A mechanic reverses the ratchet by turning this piece with a gloved thumb, at no more than 15 N. Datum: the head's centre, z up.

It turns on a neck, 7 in diameter from z = 5.9 to 8.5, under a snap ring 8.1 across at z = 7.3 to 8.0. Below is a flange, top at z = 5.9, in a recess of 21.6; the ring round it tops out at z = 6.5. A push button, 8.8 across, moves in the middle, its underside going from z = 10.8 down to 8.5. Stay inside a sphere of 16 mm radius about the datum.

The flange has a notch, x = ±6.6 and y above 3.7. Through it the dial must push a spring, 2.6 across, lying along x at y = 6.6, z = 4.4, from x = −2 or +2. The pawl's top is at z = 4.4. Turning 14 degrees each way selects.

A 3 mm ball at y = −7.2, pressed up with 6 N when its centre is at z = 5.5, should hold each setting. It gets oil and knocks. 20,000 a year.

Prongs, dimples and finger grips in one small piece point to a zinc die casting, painted black. Everything is drawn along z: the bore and dimples widen downward, the well upward.

The rim is 24.6 across with four scallops for a gloved thumb, and the whole stays within 14.4 of the datum. A 21 mm boss sits in the recess. A 9.2 well clears the button, and its floor at z = 7.3 lies under the snap ring.

Two prongs reach down to z = 4.7, 0.3 above the pawl. At each setting one stands square to the spring at x = ±2, and the other rests on the notch's end as the stop.

The ball works in two cones with 40 degree flanks, which meet in a ridge. They lie 2.0 off the centre line, while the ball stops at 7.2 × sin 14° = 1.74. So it always presses the dial on to its stop. The turning force is estimated at 6 to 10 N at the rim and needs a test.

The part in FreeCAD (millimetres):

```python
"""Dial. Two prongs straddle the pawl's spring: on a stop one pushes it squarely and the other lies on the notch's end.
The dial reverses by turning the way in which the drive is locked, so the square can't spin along with it."""

import FreeCAD as App
import Part
from FreeCAD import Vector
from math import cos, radians, sin, tan

ROOT_FILLET = 0.5  # in the notch's corners; the prongs are rounded to match
EDGE = 0.2
NOTCH_Y, NOTCH_W = 3.7, 13.2  # in the flange; its ends stop the dial
TROUGH_Y = 6.6
DIAL_D, DIAL_Z, DIAL_RIM_Z, DIAL_TOP_D, DIAL_TOP, WELL_D = 24.6, 6.7, 7.4, 17.5, 11.4, 9.2
SCALLOPS, SCALLOP_R, SCALLOP_AT, SCALLOP_Z, SCALLOP_TURN = 4, 7.5, 13.5, 7.9, 8
BOSS_D, BOSS_Z, DIAL_BORE, WELL_Z, DIAL_TURN = 21, 6, 7.1, 7.3, 14  # it turns so far to each side of centre
PRONG_X, PRONG_Z, PRONG_W = -2, 4.7, 3  # where a prong's face stands when it pushes the pawl's spring
DETENT_R = 7.2
DIMPLE_R, DIMPLE_DEPTH, DIMPLE_SLOPE = 2, 1.3, 40  # two cones, which meet in a ridge
DIMPLE_Y = DETENT_R * cos(radians(DIAL_TURN))

O, X, Z = Vector(0, 0, 0), Vector(1, 0, 0), Vector(0, 0, 1)

boss, rim, well, bore = BOSS_D / 2, DIAL_D / 2, WELL_D / 2, DIAL_BORE / 2
scallop = Part.makeCone(SCALLOP_R - 1, SCALLOP_R + 0.5, 5)
scallop = scallop.makeFillet(2, [e for e in scallop.Edges if e.CenterOfMass.z < 0.01])
scallops = []
for i in range(SCALLOPS):
    a = radians(SCALLOP_TURN + i * 360 / SCALLOPS)
    scallops.append(scallop.translated(Vector(SCALLOP_AT * cos(a), SCALLOP_AT * sin(a), SCALLOP_Z)))

pushing = Part.makeBox(
    NOTCH_W, PRONG_W, BOSS_Z - PRONG_Z, Vector(PRONG_X - NOTCH_W, TROUGH_Y - PRONG_W / 2, PRONG_Z)
).rotated(O, Z, DIAL_TURN)
stopped = Part.makeBox(NOTCH_W, NOTCH_W, BOSS_Z - PRONG_Z, Vector(-NOTCH_W / 2, NOTCH_Y + EDGE, PRONG_Z))
upright = [e for e in stopped.Edges if abs(e.tangentAt(e.FirstParameter).z) > 0.9]
stopped = stopped.makeFillet(ROOT_FILLET, upright).rotated(O, Z, -DIAL_TURN)
prong = pushing.common(stopped)

run = 1 / tan(radians(DIMPLE_SLOPE))
dimple = Part.makeCone(DIMPLE_R + (EDGE + 0.02) * run, DIMPLE_R - DIMPLE_DEPTH * run, DIMPLE_DEPTH + EDGE)
dimples = [dimple.translated(Vector(x * DIMPLE_R, -DIMPLE_Y, BOSS_Z - EDGE)) for x in (-1, 1)]

profile = [(bore + 0.04, BOSS_Z), (boss - 0.1, BOSS_Z), (boss, DIAL_Z), (rim, DIAL_Z), (rim - 0.05, DIAL_RIM_Z), (DIAL_TOP_D / 2, DIAL_TOP),
           (well + 0.15, DIAL_TOP), (well, WELL_Z), (bore, WELL_Z)]
points = [Vector(r, 0, z) for r, z in profile]
dial = Part.Face(Part.makePolygon(points + points[:1])).revolve(O, Z, 360)

circles = [e for e in dial.Edges if isinstance(e.Curve, Part.Circle)]
dial = dial.makeFillet(
    1.2, [e for e in circles if e.Curve.Center.z > DIAL_Z + EDGE and e.Curve.Radius > DIAL_TOP_D / 2 - EDGE]
)
circles = [e for e in dial.Edges if isinstance(e.Curve, Part.Circle)]
dial = dial.makeFillet(0.4, [e for e in circles if abs(e.Curve.Radius - well) < 0.01])
dial = dial.cut(scallops).fuse([prong, prong.mirror(O, X)]).cut(dimples).removeSplitter()

result = dial
Part.show(result)
```
